At the top of a fuse cutout a spring-loaded latch holds the fuse tube shut. Design the bracket that carries the latch on the insulator. Positions are forward of the insulator's axis and above its end face.

- Insulator: a steel end, 32 mm across flats, with two M8 threads at 9.5 mm before and behind the axis.
- Copper strip, 20 x 3 mm, lies flat on the bracket. A 12 mm wide cable lug is bolted under it at 62 mm.
- Latch spring: stands on the strip at 43 mm, on a 6 mm rivet, and presses down with 146 N.
- Latch: a 4 mm pin at 80 mm, 8.5 mm up, in a sleeve 23 mm long. It pushes up with 216 N, and rearward with up to 300 N on closing. The fuse's contact bar, at 158 mm, must meet it in line.
- Hood: 28 mm wide, underside 34.5 mm up, sloping down 30° from 73 mm.
- Rain and ice, -40 to +40 °C. 20,000 a year.

The latch's sleeve, the spring and the strip fit between two cheeks, so the bracket is a channel, stamped and bent from 2 mm S235 and hot-dip galvanised. The copper carries the current, so plain steel will do.

The channel is as wide as the hood, 28 mm. That leaves 20 mm of flat web for the strip and 24 mm between the cheeks, 0.5 mm of play on each side of the latch's sleeve. The cheeks rise to the hood's underside and cover the spring and sleeve from the sides.

The web stops at 54 mm, 2 mm short of the cable lug; only the cheeks run on to the pin. Each bears 108 N there, or 108 / (4 x 2) = 14 MPa, and more for a moment on closing.

The bolt holes are 8.4 mm. With 0.4 mm of play over 19 mm, the latch can stray 3.3 mm sideways at the contact bar. Ordinary 9 mm holes would allow 8.3 mm.

The model, in FreeCAD:

```python
"""Upper bracket."""

from math import cos, radians, sin, tan
import FreeCAD as App
import Part
from FreeCAD import Vector

SIDE = App.Placement(Vector(0, 0, 0), App.Rotation(Vector(0, -1, 0), Vector(0, 0, 1), Vector(-1, 0, 0), "ZXY"))


def polar(r, angle, centre=(0, 0)):
    return centre[0] + r * cos(radians(angle)), centre[1] + r * sin(radians(angle))


def at(u, z, x=0):
    return Vector(x, -u, z)


HEIGHT = 470
POST_Z = 38
POST_L = 394
BOLT_U = (-9.5, 9.5)
BOLT_HOLE = 8.4
TOP_Z = POST_Z + POST_L + 0.5  # the insulator's end face, where the part has z = 0; this, HEIGHT, POST_Z and LATCH_Z count from the cutout's foot
SHEET_T = 2
HOOD_W = 28
HOOD_T = 3
HOOD_SLOPE = 30
HOOD_KNEE = 72
HOOD_L = 41
HOOD_U = (-44, 25)
BRACKET_WEB = (-44, 54)
SPRING_U = 43
LUG_U = 62
LATCH_U = 80
LATCH_Z = 441
LATCH_HOLE = 4.5
SEAT_HOLE = 6.2
HOOD_UNDER = HEIGHT - HOOD_T - TOP_Z
HOOD_CORNER = (HOOD_KNEE + HOOD_T * tan(radians(HOOD_SLOPE / 2)), HOOD_UNDER)
HOOD_NOSE = polar(HOOD_L + 0.5, -HOOD_SLOPE, HOOD_CORNER)
BRACKET_CHEEK = [(BRACKET_WEB[0], 4), (BRACKET_WEB[0], 13, 3), (HOOD_U[1] + 3, HOOD_UNDER, 6), (*HOOD_CORNER, 6), (*HOOD_NOSE, 1.5), (HOOD_NOSE[0], 0, 3),
                 (LUG_U + 8, 0, 4), (LUG_U - 3, 5, 4), (BRACKET_WEB[1], 5), (BRACKET_WEB[1], 4)]


def outline(corners):
    """A face through corners (x, y) or (x, y, radius), the first one sharp."""
    points = [Vector(c[0], c[1], 0) for c in corners]
    points.append(points[0])
    edges = []
    here = points[0]
    for i in range(1, len(points)):
        corner = start = end = points[i]
        r = corners[i][2] if i < len(corners) and len(corners[i]) > 2 else 0
        if r:
            back = (points[i - 1] - corner).normalize()
            ahead = (points[i + 1] - corner).normalize()
            half = back.getAngle(ahead) / 2
            start = corner + back * (r / tan(half))
            end = corner + ahead * (r / tan(half))
            middle = corner + (back + ahead).normalize() * (r / sin(half) - r)
        if (start - here).Length > 1e-6:
            edges.append(Part.LineSegment(here, start).toShape())
        if r:
            edges.append(Part.Arc(start, middle, end).toShape())
        here = end
    return Part.Face(Part.Wire(edges))


def channel(width, t, web, cheek):
    """A web on z = 0 with two cheeks bent up at a radius of one thickness."""
    w = width / 2
    section = outline([(-w, 2 * t), (-w, 0, 2 * t), (w, 0, 2 * t), (w, 2 * t),
                       (w - t, 2 * t), (w - t, t, t), (t - w, t, t), (t - w, 2 * t)])
    section.Placement = App.Placement(Vector(0, -web[0], 0), App.Rotation(Vector(1, 0, 0), 90))
    strip = section.extrude(Vector(0, web[0] - web[1], 0))

    side = outline(cheek)
    side.Placement = SIDE
    side = side.extrude(Vector(t, 0, 0))
    cheeks = [side.translated(Vector(x, 0, 0)) for x in (-w, w - t)]
    return strip.multiFuse(cheeks).removeSplitter()


part = channel(HOOD_W, SHEET_T, BRACKET_WEB, BRACKET_CHEEK)
holes = [Part.makeCylinder(BOLT_HOLE / 2, SHEET_T + 2, at(u, -1)) for u in BOLT_U]
holes.append(Part.makeCylinder(SEAT_HOLE / 2, SHEET_T + 2, at(SPRING_U, -1)))
holes.append(Part.makeCylinder(LATCH_HOLE / 2, HOOD_W + 2, at(LATCH_U, LATCH_Z - TOP_Z, -HOOD_W / 2 - 1), Vector(1, 0, 0)))

result = part.cut(holes)
Part.show(result)
```
